A gas flow meter is bolted into a plant's pipework by a flange at each end; design that flange. Heights count from the mating face.

Requirements:
- It bolts to a DN 32 PN 16 flange to DIN 2633: four 18 mm holes on a 100 mm circle, 140 mm outside, raised face 78 mm.
- The holes straddle the vertical plane through the meter's upright sensor.
- At 40 mm it is butt welded to a tube 42.4 mm outside and 36 mm bore, with a 30° bevel and a 1 mm root face.
- The bore must run on into the tube without a step, since the gas is measured downstream.
- Working pressure is 16 bar, test pressure 24 bar; air or nitrogen, possibly damp, at -30 to 80 °C.
- 4,000 a year, at low cost in material.

Cut from 140 mm bar 40 mm long, this flange would start at 4.9 kg and finish near 1.7 kg. At 4,000 a year a forged blank in 316 stainless saves most of that metal. The blank is then turned from both sides and drilled.

The plate is 16 mm thick including a 2 mm raised face, as usual for this flange class. A hub 56 mm across at the plate tapers to the tube's 42.4 mm and runs straight for the last 6 mm, so the weld joins two equal walls and lies away from the stiff plate. A 6 mm radius at the hub's root helps the forging fill and avoids a sharp corner where the plate bends.

The bore is turned to 36 mm right through. The bolt holes start at 45°, which puts them on either side of the sensor's plane.

CAD program (CadQuery, mm):

```python
"""Flange."""

from math import radians, tan
import cadquery as cq

PIPE_D, BORE = 42.4, 36
FLANGE_D, FLANGE_T, FLANGE_L = 140, 16, 40  # DIN 2633 DN 32 PN 16
FACE_D, FACE_H = 78, 2
HUB_D, HUB_END, HUB_R = 56, 6, 6
BOLT_CIRCLE, BOLT_HOLE, BOLTS, BOLT_START = 100, 18, 4, 45  # the holes straddle the probe's axis
BEVEL, ROOT_FACE = 30, 1  # weld ends
ROOT_D = BORE + 2 * ROOT_FACE
BEVEL_L = (PIPE_D - ROOT_D) / 2 * tan(radians(BEVEL))
EDGE = 0.5

r, neck = FLANGE_D / 2, PIPE_D / 2
section = [
    (ROOT_D / 2, FLANGE_L), (BORE / 2, FLANGE_L), (BORE / 2, 0), (FACE_D / 2, 0), (FACE_D / 2 + EDGE, FACE_H),
    (r - EDGE, FACE_H), (r, FACE_H + EDGE), (r, FLANGE_T - EDGE), (r - EDGE, FLANGE_T),
    (HUB_D / 2, FLANGE_T), (neck, FLANGE_L - HUB_END), (neck, FLANGE_L - BEVEL_L),
]
hub_root = cq.selectors.BoxSelector(
    (-HUB_D / 2 - 1, -HUB_D / 2 - 1, FLANGE_T - 0.1),
    (HUB_D / 2 + 1, HUB_D / 2 + 1, FLANGE_T + 0.1),
    boundingbox=True,
)

flange = (
    cq.Workplane("XZ")
    .polyline(section)
    .close()
    .revolve(360, (0, 0, 0), (0, 1, 0))
    .edges(hub_root)
    .fillet(HUB_R)
    .faces("<Z")
    .workplane(origin=(0, 0, 0))
    .polarArray(BOLT_CIRCLE / 2, BOLT_START, 360, BOLTS)
    .hole(BOLT_HOLE)
)

result = flange
```
